Job: keep two stacked ball bearings down in the base of a rotary table that sees 56.5 N m of tilting load.

Measured from the base's floor and the table's axis, the top outer ring (65 mm outside) ends at 22.5 mm and the base's face around it at 22.4 mm. The inner ring turns and reaches 55.25 mm diameter; the seal beside it reaches 60.35 mm.

Six M3 threads wait at radius 41.2 mm, at 60, 108, 156, 204, 252 and 300 degrees. The recess has a radius of 45.5 mm. A worm wheel 75.6 mm across turns above, with its underside at 26 mm.

On the +x side a worm housing comes within 38.2 mm of the axis near y 0. Through its window the 15 mm worm meets the wheel; it lies along y, with its axis at x 42.6 mm and 30 mm up. Above y 16.5 mm the base is cut away beyond x 27.5 mm. Yearly need: 300.

Only 3.5 mm of height is free under the wheel. A flat 3 mm plate leaves 0.5 mm of that, and a flat outline is quickest to laser-cut from S235. It is then tumbled and blackened. The 5.5 mm screw heads rise past the wheel's underside, but outside its rim: 41.2 − 2.75 − 37.8 = 0.65 mm clear.

The 60.5 mm bore laps 2.25 mm over the outer ring and keeps off the seal and inner ring. The outside is 90.4 mm, an easy drop into the recess.

Toward the worm the disc is cut off at x 27 mm. Only a 72 mm round neck continues past the worm housing, 2.2 mm clear of it, so the ring stays closed. The worm itself comes nearer, √(6.6² + 4.5²) − 7.5 = 0.5 mm from the neck's upper edge, so the neck must not be made wider.

The bearing stands 0.1 mm above the base, so tightening the screws springs the plate onto it. At 1 N m each M3 screw pulls about 1 / (0.2 × 0.003) = 1.7 kN. The 120 degrees beside the worm have no screw, so the nip is softest there.

The part in CadQuery (millimetres):

```python
"""Bearing retainer. z = 0 is its underside, 22.5 mm above the base's floor; x and y start at the table's axis."""

import math
import cadquery as cq


def polar(radius, angles):
    return [(radius * math.cos(math.radians(a)), radius * math.sin(math.radians(a))) for a in angles]


M3_CLEAR = 3.4
SHEET_T = 3  # the plate's thickness
LEDGE_D = 60.5  # the bore: the plate touches the outer ring only
RETAINER_D = 90.4
RETAINER_NECK_D = 72  # where it passes the worm
RETAINER_FLAT_X = 27
RETAINER_SCREW_R = 41.2
RETAINER_SCREW_ANGLES = range(60, 301, 48)
RETAINER_SCREWS = polar(RETAINER_SCREW_R, RETAINER_SCREW_ANGLES)

flat = (
    cq.Workplane("XY")
    .box(RETAINER_D, RETAINER_D, SHEET_T, centered=(False, True, False))
    .translate((RETAINER_FLAT_X, 0, 0))
)
neck = cq.Workplane("XY").circle(RETAINER_NECK_D / 2).extrude(SHEET_T)

retainer = (
    cq.Workplane("XY")
    .circle(RETAINER_D / 2)
    .extrude(SHEET_T)
    .cut(flat)
    .union(neck)
    .moveTo(0, 0)
    .circle(LEDGE_D / 2)
    .cutBlind(SHEET_T)
    .pushPoints(RETAINER_SCREWS)
    .circle(M3_CLEAR / 2)
    .cutBlind(SHEET_T)
)

result = retainer
```
